- Turns a servo's horn, 95° each way. Heights from its underside, mm.
- Driven at 7.9 centres by a steel pinion, height 0.8 to 4.75: 9 teeth, module 0.5, 20°, thickness 0.75, tip 5.64, root 3.58. Ratio 22:9. Above it a 10.05 wheel turns, to height 6.85.
- Below: fixed collar, 3.8 outside, 2.2 bore, top at height 3.25; its ribs end at -0.25.
- Sensor shaft, 2.0 with flats 1.3 apart from height 3.15 up, reaches height 6.15 and must follow without play.
- Ball bearing 5 x 8 x 2, underside at 7.1; case hole 5.1 up to 10.05.
- Fixed stops hang down to height 4.75, from radius 4.2 outwards. Their faces lie 1.1 beyond the radial lines at 95° to either side of the direction away from the pinion.
- Horn: 21-tooth spline, 4.8 over 4.3, top at 12.75; 2 mm thread-forming screw.
- Loads: 0.40 N m, 27 N sideways at the horn, 45 N down.
- 100,000 a year.

One moulding in PA6-GF30 joins wheel, shaft and spline, so no joint can slip. The spline's root is the weakest round section: 4.3 mm with a 1.7 mm screw pilot. At 0.40 N m it sees 400 x 2.15 / 32.7 = 26 MPa in shear.

- The 22 teeth are 0.91 mm thick, as the steel pinion can spare the room.
- The journal runs on the collar with 0.03 mm of play. Its floor sits on the collar's top and takes the 45 N.
- Four small ribs nip the sensor's flats by 0.02 mm; elsewhere the pocket stands clear.
- The neck is 5.02 mm, a press fit in the bearing. The shoulder below is 5.4 mm, and the wheel beside it passes at 0.175 mm.
- A lug 2.2 mm wide, reaching 5 mm radius, meets the stops.
- Six pockets, 3 mm deep, even out the wheel's thickness. The gates sit in a face sunk by 0.25 mm, which leaves 0.5 mm for their stubs above the ribs below.

CAD program (CadQuery, mm):

```python
"""Output gear. Its underside lies on z = 0; the constants ending in _Z and _TOP count from the servo's bottom face, 17.55 lower."""

from math import acos, atan2, cos, hypot, pi, radians, sin, sqrt, tan
import cadquery as cq

PLAY = 0.12  # across the pocket for the potentiometer's shaft
MOULDED_RUNNING = 0.03
PRESS = 0.02
END_PLAY, PASSING = 0.15, 0.1  # along a gear's axis; left beside a gear that has floated up
GAP = END_PLAY + PASSING
ROOT_R = 0.25
LEAD_IN, SMALL_LEAD_IN = 0.3, 0.15  # chamfers at the journal's mouth, and at the horn screw's pilot
DECK_Z, DECK_T = 15.0, 0.8
DECK_TOP = DECK_Z + DECK_T
COLLAR_D = 3.8
COLLAR_TOP = 20.8
COLLAR_RIB_TOP = 17.3
THRUST_H = 0.15
SOCKET_Z = 24.65  # underside of the bearing and of its seat in the case
OUTPUT_WHEEL = dict(module=0.5, count=22, angle=20, thickness=0.91, tip=11.9, root=10.0)
JOURNAL_BORE = COLLAR_D + MOULDED_RUNNING
FIRST_Z, FIRST_FACE = DECK_TOP + THRUST_H, 0.8
SECOND_Z, SECOND_FACE = FIRST_Z + FIRST_FACE + GAP, 1.1
THIRD_Z = SECOND_Z + SECOND_FACE + GAP
THIRD_PINION_H = 3.95
OUTPUT_FACE = 4.5
OUTPUT_Z = THIRD_Z + THIRD_PINION_H - GAP - OUTPUT_FACE
POCKETS, POCKET_R, POCKET_W, POCKET_ANGLE, POCKET_DEPTH = 6, 3.3, 1.0, 26, 3.0  # coring of the output wheel
GATE_STUB = 0.5  # the plastic gears' gates are sunk, so that a stub of this height passes what lies below
OUTPUT_SINK_D, OUTPUT_SINK = 8.0, GATE_STUB - (OUTPUT_Z - COLLAR_RIB_TOP)
NECK_SHOULDER_D = 5.4
LUG_W, LUG_R, LUG_H = 2.2, 5.0, 2.3
KEY_TOP, KEY_RIB_X, KEY_RIB_R = 24.0, 0.4, 0.25  # pocket for the potentiometer's shaft
SPLINE_D, SPLINE_TOP, SPLINE_CHAMFER = 4.8, 30.3, 0.3
SPLINE_TEETH, SPLINE_ROOT_D, SPLINE_L = 21, 4.3, 3.0  # the stock micro servo spline, 21T x 4.8
HORN_PILOT_D, HORN_PILOT_L = 1.7, 5.3  # for a 2 mm thread-forming horn screw
BEARING_BORE = 5
BEARING_W = 2
POT_SHAFT_D = 2
POT_FLATS = 1.3


def level(z):
    return cq.Workplane("XY", origin=(0, 0, z))


def polar(r, angle):
    return r * cos(angle), r * sin(angle)


def rims(part, z, d):
    """The round edges of diameter d about the axis at height z."""
    return part.edges("%CIRCLE").filter(
        lambda e: abs(e.radius() - d / 2) < 0.01 and (e.arcCenter() - cq.Vector(0, 0, z)).Length < 0.01
    )


def teeth(module, count, angle, thickness, tip, root, gap_at):
    """An involute spur gear's outline, with fully rounded roots and a gap at the given angle."""
    pressure, pitch, reference = radians(angle), 2 * pi / count, module * count
    base, tip, root = reference / 2 * cos(pressure), tip / 2, root / 2
    involute = lambda a: tan(a) - a
    roll = lambda r: sqrt(max(r ** 2 - base ** 2, 0))
    half = lambda r: thickness / reference + involute(pressure) - involute(atan2(roll(r), base))
    # the root's round touches both flanks
    gap, centre = pitch / 2 - half(base), tip
    for _ in range(60):
        centre = root + base * (gap + involute(acos(base / centre)))
    foot = hypot(base, max(roll(centre) - (centre - root), 0))
    radii = [hypot(base, roll(foot) + (roll(tip) - roll(foot)) * f) for f in (0, 0.25, 0.45, 0.65, 0.85, 1)]
    first = radians(gap_at) + pitch / 2
    wheel = cq.Workplane("XY").moveTo(*polar(foot, first - half(foot)))
    for k in range(count):
        at = first + k * pitch
        wheel = (
            wheel.spline([polar(r, at - half(r)) for r in radii[1:]], includeCurrent=True)
            .threePointArc(polar(tip, at), polar(tip, at + half(tip)))
            .spline([polar(r, at + half(r)) for r in reversed(radii[:-1])], includeCurrent=True)
            .threePointArc(polar(root, at + pitch / 2), polar(foot, at + pitch - half(foot)))
        )
    return wheel.close()


seat, height = SOCKET_Z - OUTPUT_Z, SPLINE_TOP - OUTPUT_Z
journal = COLLAR_TOP - OUTPUT_Z

# wheel, cored from below, and sunk inside its rim for the gates
gear = teeth(**OUTPUT_WHEEL, gap_at=180).extrude(OUTPUT_FACE)
middle = pi / POCKETS
start, end = middle - radians(POCKET_ANGLE) / 2, middle + radians(POCKET_ANGLE) / 2
inner, outer = POCKET_R - POCKET_W / 2, POCKET_R + POCKET_W / 2
pocket = (
    cq.Workplane("XY")
    .moveTo(*polar(inner, start))
    .threePointArc(polar(inner, middle), polar(inner, end))
    .tangentArcPoint(polar(outer, end), relative=False)
    .threePointArc(polar(outer, middle), polar(outer, start))
    .tangentArcPoint(polar(inner, start), relative=False)
    .close()
    .extrude(POCKET_DEPTH)
    .faces(">Z")
    .edges()
    .fillet(ROOT_R)
)
for k in range(POCKETS):
    gear = gear.cut(pocket.rotate((0, 0, 0), (0, 0, 1), k * 360 / POCKETS))
gear = gear.cut(level(0).circle(OUTPUT_SINK_D / 2).extrude(OUTPUT_SINK))

# shoulder with the stop lug, and the neck that the MR85 bearing is pressed on
gear = gear.union(level(OUTPUT_FACE).circle(NECK_SHOULDER_D / 2).extrude(seat - OUTPUT_FACE))
gear = rims(gear, OUTPUT_FACE, NECK_SHOULDER_D).fillet(ROOT_R)
lug = (
    level(OUTPUT_FACE)
    .circle(LUG_R)
    .extrude(LUG_H)
    .intersect(level(OUTPUT_FACE).box(2 * LUG_R, LUG_W, LUG_H, centered=(False, True, False)))
)
gear = gear.union(lug)
neck_r = (BEARING_BORE + PRESS) / 2
neck = (
    cq.Workplane("XZ")
    .polyline([
        (0, seat),
        (neck_r, seat),
        (neck_r, seat + BEARING_W),
        (neck_r - (BEARING_BORE - SPLINE_D) / 2 + PRESS, height - SPLINE_L),
        (0, height - SPLINE_L),
    ])
    .close()
    .revolve(360, (0, 0, 0), (0, 1, 0))
)
gear = gear.union(neck)

# spline for the horn
step, mean = 2 * pi / SPLINE_TEETH, (SPLINE_D + SPLINE_ROOT_D) / 4
spline = level(height - SPLINE_L).moveTo(*polar(mean, -0.25 * step))
for k in range(SPLINE_TEETH):
    for at, d in ((k, SPLINE_D), (k + 0.5, SPLINE_ROOT_D)):
        spline = spline.threePointArc(polar(d / 2, at * step), polar(mean, (at + 0.25) * step))
cone = cq.Solid.makeCone(
    SPLINE_D / 2 - SPLINE_CHAMFER + SPLINE_L,
    SPLINE_D / 2 - SPLINE_CHAMFER,
    SPLINE_L,
    pnt=cq.Vector(0, 0, height - SPLINE_L),
)
spline = spline.close().extrude(SPLINE_L).intersect(cq.Workplane(obj=cone))
gear = gear.union(spline)

# journal, whose floor rests on the collar and takes the push of fitting a horn; pilot for the horn screw;
# pocket that stands clear of the potentiometer's shaft, but for four ribs that nip its flats
gear = gear.cut(level(0).circle(JOURNAL_BORE / 2).extrude(journal))
key_h = KEY_TOP - OUTPUT_Z
key = (
    level(0)
    .circle((POT_SHAFT_D + PLAY) / 2)
    .extrude(key_h)
    .intersect(level(0).rect(2 * POT_SHAFT_D, POT_FLATS + PLAY).extrude(key_h))
    .cut(
        level(0)
        .rarray(2 * KEY_RIB_X, POT_FLATS - PRESS + 2 * KEY_RIB_R, 2, 2)
        .circle(KEY_RIB_R)
        .extrude(key_h)
    )
)
gear = gear.cut(key)
gear = gear.cut(level(height - HORN_PILOT_L).circle(HORN_PILOT_D / 2).extrude(HORN_PILOT_L))
gear = rims(gear, OUTPUT_SINK, JOURNAL_BORE).chamfer(LEAD_IN)
gear = rims(gear, height, HORN_PILOT_D).chamfer(SMALL_LEAD_IN)

result = gear
```
